Each castor of a mobile robot sits under a folded steel bridge on the robot's floor plate, and the bridge's two open ends let dust and grit into the electrics. This piece closes one end. The bridge is 4 mm sheet, 106 mm wide and 16 mm high inside, 114 mm and 20 mm outside, with 4 mm inside and 8 mm outside bend radii. A frame rail ends 8 mm from the bridge's edge, so the piece must fit in that gap. It carries no load beyond what the wheel throws up. Everything is joined before coating. Two castors with two ends each make 200 a year.

With no load to carry, this is a flat piece of 1.5 mm DC01, laser-cut and welded on. It takes 1.5 of the 8 mm in front of the rail.

I don't fit it inside the bridge, where it would need a close fit all round. It laps the bridge's 4 mm edge by half instead. That makes it 110 mm wide and 18 mm high, with 6 mm upper corners midway between the bridge's two bend radii. A 2 mm step of bridge edge stays visible at the sides and top, which locates the piece by eye and gives the weld a corner to run in.

The lower edge is straight and stands on the floor plate. The outline is symmetrical, so the same piece fits either end of either bridge.

CAD program (OpenSCAD, mm):

```openscad
// Bridge end. Keeps what the castor throws up out of the body.
//
// Drawn lying flat: y is the height above the ground, so the edge on the floor plate is at y = 84, and z is the thickness.

$fn = 96;

skirt_z = 80;
shell_t = 1.5;
plate_t = 4;
castor_opening = [100, 84];

floor_top = skirt_z + plate_t;
castor_h = 100;

x = castor_opening[0] / 2 + 3 + plate_t / 2;
top = castor_h + plate_t / 2;
corner_r = 1.5 * plate_t;

linear_extrude(shell_t)
    hull() {
        translate([-x, floor_top])
            square([2 * x, top - corner_r - floor_top]);
        for (side = [-1, 1])
            translate([side * (x - corner_r), top - corner_r])
                circle(corner_r);
    }
```
